Blocks from 125 to 140 mm across are lifted out of a machining centre between two gripper jaws. The contact piece on each jaw wears and is replaced, and is to be designed.

- The jaw's flat face is 140 mm wide. In the reference position it stands 92 mm from the gripper's centre plane. The jaw moves 20 mm inward and 3 mm outward from there.
- The gripper must open at least 5 mm beyond the largest block on each side, and still close on the smallest.
- Above the jaw's foot, 84 mm of height are free, up to the jaw's top edge.
- M6 screws come through the jaw from behind, 58 mm either side of the middle, 9 and 35 mm below the top edge. They reach 14.5 mm beyond the jaw's flat face.
- Grip: 750 N. Blocks arrive wet, with chips on them.
- 2,000 a year.

Thickness sets the opening. At 16 mm the contact faces stand 76 mm from the centre, so the gap runs from 2 × 56 = 112 to 2 × 79 = 158 mm. That closes on 125 mm and leaves 9 mm on each side of a 140 mm block.

The pad covers the jaw's full width and the top 54 mm of its height. It is milled from 6061-T6 plate. It weighs 0.31 kg; steel would be 0.9 kg, moving with every stroke.

Two grooves, 11 mm wide and 4 mm deep, cross the contact face from bottom to top. Coolant and fine chips can escape into them instead of lying under the block. The remaining face carries 750 N on about 6,400 mm², only 0.12 MPa.

The four M6 threads go right through and lie outside the grooves, so each thread keeps its full 16 mm. The screws end 1.5 mm short of the new contact face: the pad must be replaced before it has worn by that much, or their tips mark the block.

The model, in build123d:

```python
"""Flat pad.

x = 0 is the jaw's middle and y = 288 its top edge. The contact face is z = 0; the face at z = 16 lies on the jaw.
"""

import math
from collections import namedtuple
from build123d import *

Seat = namedtuple("Seat", "name way level points d depth lead", defaults=(1,))
Spigot = namedtuple("Spigot", "name way level points d depth outer lead", defaults=(1,))
Holes = namedtuple("Holes", "name way level points d depth kind head sunk pitch", defaults=("drill", 0, 0, 0))


def grid(a, b, centre=(0, 0)):
    return [(centre[0] + i * a / 2, centre[1] + j * b / 2) for i in (-1, 1) for j in (-1, 1)]


def box(a0, a1, b0, b1, radius=0):
    return [(a0, b0, radius), (a1, b0, radius), (a1, b1, radius), (a0, b1, radius)]


PITCH = {3: 0.5, 4: 0.7, 5: 0.8, 6: 1, 8: 1.25, 10: 1.5, 12: 1.75, 16: 2, 20: 2.5, 24: 3}
TAP_DRILL = {3: 2.5, 4: 3.3, 5: 4.2, 6: 5, 8: 6.8, 10: 8.5, 12: 10.2, 16: 14, 20: 17.5, 24: 21}
WIDE_JAW_W = 140
WIDE_JAW_END = 288
PAD_T = 16
PAD_SCREWS = grid(116, 26, (0, 266))
FLAT_PAD, BACKING_STRIP = (box(-WIDE_JAW_W / 2, WIDE_JAW_W / 2, start, WIDE_JAW_END, 3) for start in (234, 244))
PAD_GROOVES, PAD_GROOVE_DEPTH = [box(y - 5.5, y + 5.5, 226, 296, 3.5) for y in (-26, 26)], 4
FLAT_PAD_CUTS = [Holes("screw threads", "+Z", PAD_T, PAD_SCREWS, 6, PAD_T + 2, "tap")]


def direction(way):
    return Vector(*(float(way[0] + "1") * (way[1] == axis) for axis in "XYZ"))


def across(axis, level=0.0):
    """The sketch plane across an axis."""
    return {"X": Plane.YZ.offset(level), "Y": Plane.XZ.offset(-level), "Z": Plane.XY.offset(level)}[axis]


def mouth(way, level, point=(0, 0)):
    """A place on a face that looks that way, with z out of the face."""
    plane = across(way[1], level)
    return Plane(plane.from_local_coords(point), plane.x_dir, direction(way)).location


def outline(points):
    """A face inside straight lines, with the corners rounded that have a radius."""
    corners, runs = [Vector(*p[:2]) for p in points], []
    for k, point in enumerate(points):
        here, radius = corners[k], point[2] if len(point) > 2 else 0
        back, on = (corners[k - 1] - here).normalized(), (corners[(k + 1) % len(points)] - here).normalized()
        half = math.radians(back.get_angle(on)) / 2
        leg = radius / math.tan(half)
        runs.append((here + back * leg, here + (back + on).normalized() * (radius / math.sin(half) - radius), here + on * leg) if radius else (here,))
    return joined(runs)


def joined(runs):
    edges = []
    for run, following in zip(runs, runs[1:] + runs[:1]):
        edges += [Edge.make_three_point_arc(*run[k:k + 3]) for k in range(0, len(run) - 2, 2)]
        edges.append(Edge.make_line(run[-1], following[0]))
    return Face(Wire(edges))


def prism(shape, axis, start, end, mode=Mode.ADD):
    """Extrudes a face or an outline along an axis."""
    face = outline(shape) if isinstance(shape, list) else shape
    extrude(across(axis, start) * face, end - start, dir=direction("+" + axis), mode=mode)


def cut_profile(cut):
    """What a cutter takes away, as (radius, height over the face)."""
    r = cut.d / 2
    if isinstance(cut, Spigot):
        return [(r - cut.lead, 0), (cut.outer / 2, 0), (cut.outer / 2, -cut.depth), (r, -cut.depth), *([(r, -cut.lead)] if cut.lead else [])]
    if isinstance(cut, Seat):
        return [(0, 0), *([(r + cut.lead, 0)] if cut.lead else []), (r, -cut.lead), (r, -cut.depth), (0, -cut.depth)]
    top = [(0, 0), (cut.head / 2, 0), (cut.head / 2, -cut.sunk), (r, -cut.sunk)] if cut.head else [(0, 0), (r, 0)]
    drill, depth = pilot_hole(cut)
    point = drill / 2 * math.tan(math.radians(20))
    return [*top, (r, -cut.depth), *([(drill / 2, -cut.depth), (drill / 2, -depth)] if depth > cut.depth else []), (0, -depth - point)]


def pilot_hole(cut):
    """The drill that opens a hole, and its depth at full diameter."""
    if cut.kind == "tap":
        return cut.d - cut.pitch if cut.pitch else TAP_DRILL[cut.d], cut.depth + 2 * (cut.pitch or PITCH[cut.d])
    if cut.kind in ("ream", "bore"):
        return cut.d - (0.2 if cut.d <= 13 else 0.5), cut.depth + 1
    return cut.d, cut.depth


def listed(cuts):
    return list(cuts.values()) if isinstance(cuts, dict) else list(cuts)


def machine(cuts):
    """Cuts seats, spigots and holes. Faced planes are drawn at size."""
    for kinds in ((Seat, Spigot), Holes):
        tools = [(cut, Solid.revolve(Plane.XZ * outline(cut_profile(cut)), 360, Axis.Z)) for cut in listed(cuts) if isinstance(cut, kinds)]
        if tools:
            add([mouth(cut.way, cut.level, point) * tool for cut, tool in tools for point in cut.points], clean=False, mode=Mode.SUBTRACT)


def plate(shape, start, end, cuts=()):
    with BuildPart() as piece:
        prism(shape, "Z", start, end)
        machine(cuts)
    return piece.part


with BuildPart() as piece:
    add(plate(FLAT_PAD, 0, PAD_T, FLAT_PAD_CUTS))
    for groove in PAD_GROOVES:
        prism(groove, "Z", 0, PAD_GROOVE_DEPTH, Mode.SUBTRACT)

result = piece.part
```
